- Hinge pin of a plastic foot switch: the tread turns on it by 5° against its base.
- Datum: the tread's right outer face. The tread is 71.8 mm wide there.
- Holes: 4.2 mm through both side walls of the tread, and through the base's two walls just inside them.
- The right-hand hole has a seat, 6.5 in diameter and 0.7 deep.
- A DIN 6799 clip, size 3.2 and 0.6 thick, sits against the left outer face.
- Nothing sharp may stand out where a shoe passes.
- Load: 800 N at worst, in shear between the walls at both sides.
- Floor damp and dirt. 3,000 a year.

A headed pin with a clip goes in from one side and comes out again for repair. Cold heading forms the head from 4 mm wire without waste, the clip's groove is rolled in, and zinc keeps off rust.

Shear is no issue: 800 N over two sections of 12.6 mm² is 32 MPa. Bending counts for more. The walls are 2 mm thick and 1 mm apart, so the 400 N at each side acts over 3 mm, and 1200 N mm on the shank's 6.28 mm³ is 191 MPa. Annealed C10C yields at about 200 MPa, which leaves no margin. The wire must therefore be drawn C10C with a yield point of at least 300 MPa, which still heads well enough for so small a head. The 4 mm shank turns freely in the 4.2 holes.

The head is 5.5 in diameter and 1.2 high. In its seat it stands out by only 0.5, and its rim is rounded by 0.8 for the shoe's sake. From under the head to the tread's left face is 71.1 mm. The groove starts 0.1 beyond it and is 0.7 wide, so the 0.6 clip drops in. The pin is 73.5 long under the head. Its chamfered end stands out by 2.4 mm on the left, beyond the clip, and the clip's stamped edges stand out there too. The tread's left face is still plain, so a shoe can catch on both, and the brief's need is missed. A shorter pin wouldn't cure that, as the clip has to sit outside. Before the pedal is made, the tread's designer must therefore add two upright ribs on the left face, one before and one behind the clip: 3 mm high, 2 thick, 9 apart and with rounded edges, from the tread's lower edge to 4 mm above the pin's axis. They stand 0.6 higher than the pin's end, and so keep shoes off it and off the clip. The clip is about 7 mm wide and still goes on between them from above. On this side the need is met only with these ribs. The model below shows only the pin.

The part in CadQuery (millimetres):

```python
"""Pedal pin. z = 0 is the underside of its head, 0.7 inside the tread's right outer face; z points out to the right."""

import cadquery as cq

CHAMFER = 0.5
PEDAL_W = 72
PIVOT_D = 4
PIVOT_SINK = 0.8
PIVOT_HEAD_R = 0.8
PIVOT_L = PEDAL_W + 1.5  # its end will stay 0.6 below the ribs that the tread's left face still needs
PIVOT_HEAD_D = 5.5
PIVOT_HEAD_H = 1.2
CLIP_GROOVE_D, CLIP_GROOVE_W, CLIP_GROOVE_Z = 3.2, 0.7, PIVOT_SINK - PEDAL_W - 0.35  # DIN 6799


def groove(inner_d, outer_d, z, width):
    """A ring groove about z, with its middle at z."""
    return (
        cq.Workplane("XY", origin=(0, 0, z - width / 2))
        .circle(outer_d / 2)
        .circle(inner_d / 2)
        .extrude(width)
    )


head = cq.Workplane("XY").circle(PIVOT_HEAD_D / 2).extrude(PIVOT_HEAD_H)
pin = cq.Workplane("XY").circle(PIVOT_D / 2).extrude(-PIVOT_L)

result = (
    head.union(pin)
    .faces(">Z").edges().fillet(PIVOT_HEAD_R)
    .faces("<Z").edges().chamfer(CHAMFER)
    .cut(groove(CLIP_GROOVE_D, PIVOT_D, CLIP_GROOVE_Z, CLIP_GROOVE_W))
)
```
